Core of a driven wheel on a 2.85 t automatic cart. The tyre is a wear part and gets changed at a depot. Datum: the axle's shoulder, measured along the axle toward the outside.

- Axle: 35 mm, with a 10 × 8 × 50 mm parallel key that stands 3 mm out of it.
- A spacer's face closes the hub's place at 82 mm.
- Inward of the datum, a bearing retainer of 92 mm diameter stands 1 mm away, and the gear case round it 5 mm.
- Tyre: 80 mm wide, on a steel band of 140 mm bore, 6 mm thick; it starts at the datum.
- Load 11 kN; torque 320 N m at peak, in both directions.
- A puller must be able to draw the wheel off from outside.
- 40 a year.

The tyre should hold without screws and still come off in a press. I turn the seat to 140.08 mm and knurl 28 mm of its length for extra grip; the program draws the seat plain, and the sum here counts it so. That stretches the 6 mm band by 0.08 / 140, or about 120 MPa, and it presses with 10 MPa. At a friction of 0.12 it holds about 2.9 kN m, nine times the peak torque. The last 2 mm of the hub's length form a 148 mm shoulder that stops the band.

The key carries 320 / 0.0175 = 18 kN on 3 × 40 mm of flank, which is 152 MPa. C45 takes that in both directions.

Six 24 mm holes on a 48 mm radius save weight and give the puller its grip. Its jaws hook outward behind the hub, where the gear case leaves 5 mm, so their toes may be 4 mm thick at most. The bearing retainer covers the holes up to a radius of 46 mm, so shank and toe together must be less than 14 mm deep to pass outside it. The holes leave 10 mm of rim under the tyre. Turning bore and seat in one chucking makes the tyre run true.

CAD program (build123d, mm):

```python
"""Wheel hub. z = 0 is the middle of the tyre's width, 40 mm from the datum, and z points to the outside."""

import math
from build123d import *

WALL = 6
WHEEL_W = 80
HUB_D = 140
HUB_BORE = 35
HUB_HOLE_R = 48
HUB_HOLE_D = 24
HUB_FLANGE = 148
FORK_Y = 45
HUB_KEY = (10, 8, 50, 5, 3.3)
PRESS = 0.04
CUT = Mode.SUBTRACT


def polar(radius, degrees):
    return radius * math.cos(math.radians(degrees)), radius * math.sin(math.radians(degrees))


def ring_of(radius, count, start=0):
    return [polar(radius, start + 360 * k / count) for k in range(count)]


def outline(points, radius=0, plane=Plane.XY):
    with BuildSketch(plane) as shape:
        with BuildLine():
            Polyline(*points, close=True)
        make_face()
        if radius:
            fillet(shape.vertices(), radius)
    return shape.sketch


def turned(profile):
    """The half section (r, z) of a round piece."""
    return outline(profile, plane=Plane.XZ)


def hub_keyway(bore, key, turn=0):
    with Locations(Rot(0, 0, turn)):
        Box(bore / 2 + key[4], key[0], 400, align=(Align.MIN, Align.CENTER, Align.CENTER), mode=CUT)


def through(places, diameter, depth=WALL + 1):
    with Locations(*places):
        Hole(diameter / 2, depth)


HUB_PROFILE = [(HUB_BORE / 2 + 0.5, -WHEEL_W / 2), (HUB_D / 2 - 1, -WHEEL_W / 2), (HUB_D / 2 + PRESS, 1 - WHEEL_W / 2),
               (HUB_D / 2 + PRESS, WHEEL_W / 2), (HUB_FLANGE / 2, WHEEL_W / 2), (HUB_FLANGE / 2, FORK_Y - 3.5), (HUB_FLANGE / 2 - 0.5, FORK_Y - 3),
               (HUB_BORE / 2 + 0.5, FORK_Y - 3), (HUB_BORE / 2, FORK_Y - 3.5), (HUB_BORE / 2, 0.5 - WHEEL_W / 2)]

with BuildPart() as hub:
    revolve(turned(HUB_PROFILE), Axis.Z)
    hub_keyway(HUB_BORE, HUB_KEY)
    through(ring_of(HUB_HOLE_R, 6, 30), HUB_HOLE_D, FORK_Y)

result = hub.part
```
